Two linear actuators in a floor-cleaning machine each hang by their rear eye on a cross pin between two steel plates. The eye has to stay in the middle, or the actuator pushes askew. One of these parts goes on each side of the eye.

- Pin: 10 mm diameter.
- Plates: inner faces 98 mm apart.
- Eye: 20 mm wide, centred between them; it turns a few degrees at each stroke.
- The eye may wander 1.5 mm to either side, and must never be clamped.
- Side force is slight; the actuator's thrust goes through the pin.
- One position is under the machine, wet with detergent, and nobody will grease it.
- 1,200 a year.

Between eye and plate there are (98 − 20)/2 = 39 mm to fill on each side. A plain ring 38 mm long does it and leaves 1 mm a side, so the eye stays free yet close to the middle.

The ring is acetal, because it rubs on the eye and the plate without grease and does not rust. The bore is 10.4 mm, so it slips onto the 10 mm pin by hand during assembly. An outside diameter of 16 mm leaves a 2.8 mm wall, ample for the slight side force.

With no steps or grooves, it is drilled and parted off the rod in one set-up, and it has no wrong way round.

The part in CadQuery (millimetres):

```python
"""Pin spacer."""

import cadquery as cq

outside = 16
bore = 10.4
length = 38

ring = cq.Workplane("XY").circle(outside / 2).circle(bore / 2).extrude(length)

result = ring
```
